- Carries the electrical units in the control box of a slope mower, clear of the box's floor.
- Datum: the middle of the box, and a line on which all units are centred.
- Units, with place along the line and screw pitches along × across: breaker −212, 0 × 88; regulator −154, 52 × 76; contactor −90, 0 × 54; motor driver 32, 168 × 60; relays 166, 0 × 76; all M4.
- Control board: 272, 110 × 74, M3, with one more pair of screws midway.
- Receiver: 362, 27 × 47 mm, stuck on.
- Room: from −245 to 396 along, between the grommets of two cable holes in the floor; across, from batteries 58 mm in front of the line to a bend in the floor 64 mm behind it.
- The floor is 2 mm steel sheet. Units are changed from above, with no access below.
- Load: about 2.7 kg, shaken by an engine and tracks.
- 400 a year.

Units must come off from above, so every screw needs a fixed thread. The plate has holes for self-clinching nuts: fourteen of 5.4 mm for M4 and six of 4.25 mm, +0.08, for M3. The M3 nuts' shanks measure up to 4.22 mm, so a 4.2 mm hole would be up to 0.02 mm too small for them.

It is 2 mm DC01 sheet, laser-cut and folded down along both long edges. The legs make it 18 mm high. This leaves 16 mm beneath for screw ends, lifts the units out of any water on the floor, and stiffens a 626 mm long plate against shaking. The legs' lower edges are welded to the floor.

One hole is too near a fold to be cut in the flat sheet. The edge of the breaker's front hole lies 3.3 mm from the front leg's inner face, and needs about 6 mm: folding would pull it out of round, and its nut might not hold. So it is left out of the laser cutting, drilled and reamed to 5.4 mm after folding, and its nut is pressed in with a punch no more than 11 mm across, to clear the leg.

Across, it reaches from 52 mm in front of the line to 62 behind it. That keeps 6 mm from the batteries and puts the rear leg on flat floor, 2 mm short of the bend. Along, it runs from −236 to 390, just past the breaker at one end and the receiver at the other. The receiver needs no holes.

The part in build123d (millimetres):

```python
"""Backplate. Its top is z = 0; x = 0 is the middle of the box, and the units' line is y = 660, with the batteries toward -y."""

import math
from build123d import *

def sin(a):
    return math.sin(math.radians(a))


def tan(a):
    return math.tan(math.radians(a))


SIDES = (1, -1)  # left, right
BEND_R = {2: 2, 3: 4, 4: 5, 5: 6, 8: 8}  # inside radius by thickness
CLINCH = {3: (4.25, 6.3, 1.5), 4: (5.4, 7.9, 2), 6: (8.7, 11, 4)}  # self-clinching nuts: hole, body, height
SHEET = 2
BACKPLATE_X, BACKPLATE_Y, BACKPLATE_H = (-236, 390), (608, 722), 18
UNIT_Y = 660
UNITS = {"breaker": (-212, (36, 76, 72), (0, 88)), "regulator": (-154, (64, 90, 42), (52, 76)), "contactor": (-90, (46, 66, 66), (0, 54)),
         "driver": (32, (180, 88, 54), (168, 60)), "relays": (166, (72, 88, 44), (0, 76))}  # x, size, screw pitches
BOARD_X = 272
BOARD_HOLES = (110, 74)


def corners(dx, dy):
    return sorted({(i * dx / 2 + 0, j * dy / 2 + 0) for i in SIDES for j in SIDES})


def outline(points):
    """A face through corners (x, y) or (x, y, radius)."""
    edges, ends = [], []
    for k, p in enumerate(points):
        here = Vector(p[:2])
        a, b = (Vector(points[k - 1][:2]) - here).normalized(), (Vector(points[(k + 1) % len(points)][:2]) - here).normalized()
        r, half = p[2] if len(p) > 2 else 0, a.get_angle(b) / 2
        ends.append((here + a * r / tan(half), here + b * r / tan(half)) if r else (here, here))
        if r:
            edges.append(Edge.make_three_point_arc(ends[-1][0], here + (a + b).normalized() * (r / sin(half) - r), ends[-1][1]))
    edges += [Edge.make_line(p[1], q[0]) for p, q in zip(ends, ends[1:] + ends[:1]) if (p[1] - q[0]).length > 1e-6]
    face = Face(Wire.combine(edges)[0])
    return face if face.normal_at().Z > 0 else -face


def folded(points, t, r=None):
    """The section of a sheet of thickness t whose middle follows points, with bends of inside radius r."""
    r, p = r or BEND_R[t], [Vector(q) for q in points]
    ways = [(b - a).normalized() for a, b in zip(p, p[1:])]
    skins = []
    for side in SIDES:
        skin = []
        for q, a, b in zip(p, ways[:1] + ways, ways + ways[-1:]):
            spot = q + Vector(-a.Y - b.Y, a.X + b.X) * (side * t / 2 / (1 + a.dot(b)))
            skin.append((spot.X, spot.Y, 0 if a is b else r if a.cross(b).Z * side > 0 else r + t))
        skins += skin[::side]
    return outline(skins)


def rounds(spots, d, low, high):
    """Upright round bars from z = low to high."""
    return [Solid.make_cylinder(d / 2, high - low, Plane((x, y, low))) for x, y in spots]


UNIT_SCREWS = [(x + u, UNIT_Y + v) for x, _size, pitches in UNITS.values() for u, v in corners(*pitches)]
BOARD_SUPPORTS = corners(*BOARD_HOLES) + corners(0, BOARD_HOLES[1])
BOARD_SCREWS = [(BOARD_X + u, UNIT_Y + v) for u, v in BOARD_SUPPORTS]

front, rear = BACKPLATE_Y[0] + SHEET / 2, BACKPLATE_Y[1] - SHEET / 2
with BuildPart() as plate:
    with BuildSketch(Plane.YZ.offset(BACKPLATE_X[0])):
        add(folded([(front, -BACKPLATE_H), (front, -SHEET / 2), (rear, -SHEET / 2), (rear, -BACKPLATE_H)], SHEET))
    extrude(amount=BACKPLATE_X[1] - BACKPLATE_X[0])
    add(rounds(UNIT_SCREWS[1:], CLINCH[4][0], -SHEET, 0) + rounds(BOARD_SCREWS, CLINCH[3][0], -SHEET, 0), mode=Mode.SUBTRACT)  # laser-cut
    add(rounds(UNIT_SCREWS[:1], CLINCH[4][0], -SHEET, 0), mode=Mode.SUBTRACT)  # the breaker's front hole, drilled and reamed after folding

result = plate.part
```
